Two of these plates, 21 mm apart, make the swinging frame of a drone's camera mount; one drawing should serve both. That is 400 a year. Datum: the roll axis, y across, z up, in mm.

- **Rear plate:** a servo horn with four M2 threads on a 14 mm circle, at 45°. **Front plate:** a 3 mm pivot screw on the axis.
- **Tilt servo's blocks**, between the plates: M3 bolts at y -97, z -65.7 and -126.7. **Tilt bearing's block:** y 97, z -73 and -99.
- **Camera tray:** 172 wide. It tilts about z -86, and the camera needs 65 round that axis.
- **Fixed deck above:** underside at z 46.6, reaching to y ±80. The frame rolls ±30° under it.

At full thrust 11 N hangs at each side, shared by both plates, and the rear plate alone may take 1.6 N m from the servo. It has to be light and cheap.

A flat part at this volume needs no tooling, so it is routed from 2 mm phenolic laminate. Both plates have the horn's holes and the pivot's hole, and each uses one set.

The shape is an upside-down U. Its beam runs from z -4 to -18. The top edge then passes the deck's edge by 4.4 mm at 30° of roll, and the lower edge leaves 68 mm above the tilt axis for the camera's 65. Only round the axis does a boss rise to z 12, to hold the horn's screws.

The legs start at y 89, 3 mm outside the tray, are 16 mm wide, and end 6 mm below the lowest bolt.

The beam is weakest where the boss ends, 73 mm inside the side bolts: (5.5 + 8.2) N x 73 / 65 = 15 MPa. Four more holes take bolts with spacers, which make the two plates work as one.

The model, in FreeCAD:

```python
"""Roll plate. Front or back of the roll frame; its origin is the roll axis.

Drawn flat: x here is the brief's y (across), y is its z (up), and z is the thickness.
"""

import FreeCAD as App
import Part
from FreeCAD import Vector
from math import cos, radians, sin, tan

PLATE_T = 2
M3_CLEAR, M2_CLEAR = 3.2, 2.2
ROLL_Z, TILT_Z = 262, 176  # 68 clear between the tilt axis and the roll beam
BEAM_TOP = -4
BEAM_BOTTOM = -18
ROLL_INNER = 89
ROLL_OUTER = 105
ROLL_FOOT = TILT_Z - ROLL_Z - 47
ROLL_BOSS = 12
BEAM_SPACERS = [(-96, -14), (-50, -11), (50, -11), (96, -14)]
SERVO_OFFSET = 10.2
HORN_PCD = 14
SERVO_WINDOW = (41, 20.6)
SERVO_BLOCK_BOLT = 10
PIVOT_BLOCK_PITCH = 26


def polar(r, angle):
    return r * cos(radians(angle)), r * sin(radians(angle))


SERVO_BOLT = SERVO_WINDOW[0] / 2 + SERVO_BLOCK_BOLT
ROLL_LEG_Y = (ROLL_INNER + ROLL_OUTER) / 2
SIDE_BOLTS = [(-ROLL_LEG_Y, TILT_Z - ROLL_Z - SERVO_OFFSET + s * SERVO_BOLT) for s in (1, -1)] + \
             [(ROLL_LEG_Y, TILT_Z - ROLL_Z + s * PIVOT_BLOCK_PITCH / 2) for s in (1, -1)]
HORN_HOLES = [polar(HORN_PCD / 2, 45 + 90 * k) for k in range(4)]


def outline(corners):
    """A closed outline through (x, y, corner radius)."""
    points = [Vector(x, y, 0) for x, y, radius in corners]
    arcs = []
    for i, (x, y, radius) in enumerate(corners):
        corner = points[i]
        to_previous = (points[i - 1] - corner).normalize()
        to_next = (points[(i + 1) % len(points)] - corner).normalize()
        half_angle = to_previous.getAngle(to_next) / 2
        setback = radius / tan(half_angle)
        inward = (to_previous + to_next).normalize()
        arcs.append((corner + to_previous * setback,
                     corner + inward * (radius / sin(half_angle) - radius),
                     corner + to_next * setback))
    edges = []
    for i, (start, middle, end) in enumerate(arcs):
        edges.append(Part.Arc(start, middle, end).toShape())
        edges.append(Part.LineSegment(end, arcs[(i + 1) % len(arcs)][0]).toShape())
    return Part.Face(Part.Wire(edges))


def both_sides(corners):
    """The corners of a right half, followed by their mirror images."""
    return corners + [(-x, y, r) for x, y, r in reversed(corners)]


half = [(ROLL_INNER, BEAM_BOTTOM, 12), (ROLL_INNER, ROLL_FOOT, 6), (ROLL_OUTER, ROLL_FOOT, 6), (ROLL_OUTER, BEAM_TOP, 10),
        (2 * ROLL_BOSS, BEAM_TOP, 8), (0.8 * ROLL_BOSS, ROLL_BOSS, 8)]
part = outline(both_sides(half)).extrude(Vector(0, 0, PLATE_T))
holes = [Part.makeCylinder(M3_CLEAR / 2, PLATE_T + 2, Vector(x, y, -1))
         for x, y in [(0, 0)] + BEAM_SPACERS + SIDE_BOLTS]
holes += [Part.makeCylinder(M2_CLEAR / 2, PLATE_T + 2, Vector(x, y, -1)) for x, y in HORN_HOLES]

result = part.cut(holes)
Part.show(result)
```
